At the end of its travel, a robot's turning column must be stopped by metal if the control fails. This pin hangs from the column and strikes a fixed upright pin.

- The column has a blind socket, 20 mm H7 and 40 mm deep, opening downward. Its mouth is the datum.
- The socket circles the turning axis at 137 mm.
- The fixed pin is 20 mm across. It rises from a boss 81 mm below the datum and ends 3 mm below it.
- A polyurethane sleeve, 20 mm bore and 29 mm long, goes over the hanging pin for slow overruns.
- After a full-speed run the force reaches 25 kN. The fixed pin may bend then; the hanging one must stay in place.
- One per robot, 400 robots a year.

The force acts at the tip once the fixed pin leans away, so the pin should hang down no further than the sleeve needs. I let it stand out 32 mm: 2 mm of gap, 29 mm of sleeve and 1 mm at the end. With the 40 mm socket that makes 72 mm.

The moment at the socket's mouth is then 25 kN × 32 mm = 800 N·m. A 20 mm round bar of 42CrMo4, quenched and tempered to about 900 MPa yield, begins to yield at 703 N·m but needs 1,200 N·m to bend right through. The surface gives slightly and the pin holds.

It is turned from bar to 19.96 mm, so it slides into the socket and leaves a film for retaining compound. Both ends have a 0.5 mm chamfer. It is blackened.

The part in build123d (millimetres):

```python
"""Stop pin. z = 0 is its upper end, on the socket's floor, and z points down; the datum, the socket's mouth, lies at z = 40."""

import math
from build123d import *

LEAD_IN = 0.5
PLAY = 0.04
STOP_PIN = (20, 72)
BASE_PIN = (20, 134)


def outline(points, radii=0, plane=Plane.XY):
    """A polygon, with one corner radius or with one for each corner that names it as a third number."""
    with BuildSketch(plane) as sketch:
        Polygon(*[p[:2] for p in points], align=None)
        for p in points:
            if r := p[2] if len(p) > 2 else radii:
                fillet(sketch.vertices().sort_by_distance((p[0], p[1], 0))[0], r)
    return sketch.sketch


def turned(profile, plane=Plane.XY, mode=Mode.ADD):
    """Revolves (radius, height) points about the plane's normal."""
    half = outline(profile, plane=Plane(plane.origin, x_dir=plane.x_dir, z_dir=-plane.y_dir))
    return revolve(half, Axis(plane.origin, plane.z_dir), mode=mode)


def broken(profile, by=LEAD_IN):
    """The profile with a chamfer at each corner that is marked "c"."""
    out = []
    for before, p, after in zip(profile[-1:] + profile[:-1], profile, profile[1:] + profile[:1]):
        out += [tuple(Vector(p[:2]) + (Vector(q[:2]) - Vector(p[:2])).normalized() * by)[:2] for q in (before, after)] if p[2:] == ("c",) else [p[:2]]
    return out


def sleeve(outside, inside):
    """The closed profile of a piece from (diameter, up to) steps, outside and inside; both lists start with the lower end. A third number is the diameter at which a cone begins."""
    def side(steps, sign):
        low, points = steps[0], []
        for k, (d, high, *cone) in enumerate(steps[1:], 1):
            before, after = [steps[i][0] if 0 < i < len(steps) else -sign * math.inf for i in (k - 1, k + 1)]
            if cone:
                points += [(cone[0] / 2, low), (d / 2, high)]
            else:
                after = steps[k + 1][2] if steps[k + 1:] and steps[k + 1][2:] else after
                points += [(d / 2, z, "c") if d and sign * (d - other) > 2 else (d / 2, z) for z, other in ((low, before), (high, after))]
            low = high
        return list(dict.fromkeys(points))
    return broken(side(outside, 1) + side(inside, -1)[::-1])


STOP_PIN_STEPS, BASE_PIN_STEPS = [([0, (d - PLAY, length)], [0, (0, length)]) for d, length in (STOP_PIN, BASE_PIN)]

with BuildPart() as pin:
    turned(sleeve(*STOP_PIN_STEPS))

result = pin.part
```
